A toy quadcopter records video through a small camera that must look straight ahead and survive head-on bumps. This part holds the camera and closes the front of the body. Origin on the floor under the craft's middle, forward is −y, mm.
- Camera: block 6 x 6 x 2.4, barrel Ø5 x 2.6 ahead of it, then a Ø2.3 lens standing out 0.7. Axis at x = 0, z = 14.6. It is fitted from behind, and its 5.4 wide ribbon leaves to the rear at z = 14.2.
- Body: front opening 12.6 wide at z = 16.2, from z = 8.9 to 21.6. Behind it a slot, open below, takes a plate up to 14.7 wide and 1.1 thick, centred at y = −12.15, up to z = 19.7.
- Recorder board: its tongue, 8.8 wide, z = 12.4 to 13.2, reaches forward to y = −13.85. It must be stiffly tied to this part.
- Yearly need: 100,000.

Everything here lines up with the lens axis, so I mould the piece in ABS and draw it along that axis, parted at the back of its flange. Camera seat, guides and lens opening then form without slides.

The camera's barrel slides into a 5.2 bore with a lead-in, and two ribs beside the block keep it within about 8° of upright while it is glued. The opening flares from 2.5 to 3.6 and ends 0.4 ahead of the lens, so a wall touches the bezel first.

A flange 14.6 wide and 1 thick fits the body's slot and is trapped there, which needs no screw. Four guides hold the board's tongue by its top and bottom faces. Their gap is 0.8 at the root and opens slightly toward the rear, with chamfers to lead the tongue in and room for glue. Walls are 1.1, but the ring round the camera's barrel is 2.3 to 2.7 thick: it sets the cooling time and may sink, so the gate belongs close to it.

The part in CadQuery (millimetres):

```python
"""Nose."""

import cadquery as cq

SEAM = 16.2  # shell on frame
PLAY = 0.1  # a side, round what a moulding takes in
NOSE_Z, NOSE_HALF = (9, SEAM, 21.5), (5.5, 6.2, 6.1)  # bottom, widest, top
NOSE_CORNER, NOSE_FRONT, NOSE_FACET = (0.8, 2), -18, 0.6
LENS_Z, BARREL_D, BARREL_FRONT, BEZEL_D, BEZEL_FRONT, APERTURE_D = 14.6, 10.6, -20.1, 6.2, -20.6, (2.5, 3.6)
NOSE_WALL, NOSE_BACK, FLANGE_T, FLANGE_OUT, FLANGE_Z = 1.1, -11.65, 1, 1.1, (10.2, 19.6)
FLANGE_HALF = NOSE_HALF[1] + FLANGE_OUT
GUIDE_X = 3.5
GUIDE_T = 1.05
CAMERA_W = 6
CAMERA_BARREL_D = 5
CAMERA_BARREL_L = 2.6
CAMERA_SEAT = NOSE_FRONT + NOSE_WALL
BOARD_T = 0.8
STACK_H = 3
RECORDER_TOP = SEAM - STACK_H
RECORDER_Z = RECORDER_TOP - BOARD_T


def nose_face(y, grow):
    """The nose seen from ahead, at y."""
    zs = (NOSE_Z[0] - grow, NOSE_Z[1], NOSE_Z[2] + grow)
    side = [(half + grow, z) for half, z in zip(NOSE_HALF, zs)]
    points = side + [(-x, z) for x, z in side[::-1]]
    face = (
        cq.Sketch()
        .polygon(points + points[:1])
        .vertices(">Y")
        .fillet(NOSE_CORNER[1] + grow)
        .reset()
        .vertices("<Y")
        .fillet(max(NOSE_CORNER[0] + grow, 0.3))
        .reset()
    )
    return face.moved(cq.Location(cq.Vector(0, 0, -y)))


def make_nose():
    stop = CAMERA_SEAT - CAMERA_BARREL_L - PLAY
    nose = (
        cq.Workplane("XZ")
        .placeSketch(
            nose_face(NOSE_BACK, 0),
            nose_face(NOSE_FRONT + NOSE_FACET, -0.1),
            nose_face(NOSE_FRONT, -NOSE_FACET),
        )
        .loft(ruled=True)
    )

    barrel = (
        cq.Workplane("XY", origin=(0, 0, LENS_Z))
        .polyline([
            (0, NOSE_FRONT + 0.9),
            (BARREL_D / 2, NOSE_FRONT + 0.9),
            (BARREL_D / 2 - 0.4, BARREL_FRONT),
            (BEZEL_D / 2 + 0.1, BARREL_FRONT),
            (BEZEL_D / 2 - 0.2, BEZEL_FRONT),
            (0, BEZEL_FRONT),
        ])
        .close()
        .revolve(360, (0, 0, 0), (0, 1, 0))
        .edges(cq.selectors.RadiusNthSelector(-2))
        .fillet(0.8)
    )

    flange = (
        cq.Workplane("XZ", origin=(0, NOSE_BACK, sum(FLANGE_Z) / 2))
        .rect(2 * FLANGE_HALF, FLANGE_Z[1] - FLANGE_Z[0])
        .extrude(FLANGE_T)
        .edges("|Y")
        .fillet(0.5)
    )

    cavity = (
        cq.Workplane("XZ")
        .placeSketch(nose_face(NOSE_BACK, -NOSE_WALL), nose_face(CAMERA_SEAT, -NOSE_WALL - 0.1))
        .loft(ruled=True)
    )
    nose = nose.union(barrel).union(flange).cut(cavity)

    # Two ribs keep the camera upright
    ribs = (
        cq.Workplane("ZX", origin=(0, CAMERA_SEAT, RECORDER_TOP + GUIDE_T))
        .rarray(1, CAMERA_W + 2 * PLAY + 2.5, 1, 2)
        .rect(1, 2.5)
        .extrude(2, taper=1)
    )
    nose = nose.union(ribs)

    # Four guides take the recorder board's tongue, with a lead-in
    for side in (1, -1):
        for way in (1, -1):
            z = RECORDER_Z + BOARD_T / 2 + way * (BOARD_T + GUIDE_T) / 2
            guide = (
                cq.Workplane("ZX", origin=(side * (GUIDE_X + 0.8), CAMERA_SEAT, z))
                .rect(GUIDE_T, 1.8)
                .extrude(NOSE_BACK - CAMERA_SEAT, taper=0.6)
                .faces(">Y")
                .edges("<Z" if way > 0 else ">Z")
                .chamfer(0.3)
            )
            nose = nose.union(guide)

    seat = CAMERA_BARREL_D / 2 + PLAY
    bore = (
        cq.Workplane("XY", origin=(0, 0, LENS_Z))
        .polyline([
            (0, CAMERA_SEAT),
            (seat + 0.2, CAMERA_SEAT),
            (seat, CAMERA_SEAT - 0.3),
            (seat, stop),
            (APERTURE_D[0] / 2, stop),
            (APERTURE_D[0] / 2, stop - 0.5),
            (APERTURE_D[1] / 2, BEZEL_FRONT),
            (0, BEZEL_FRONT),
        ])
        .close()
        .revolve(360, (0, 0, 0), (0, 1, 0))
    )
    return nose.cut(bore)


result = make_nose()
```
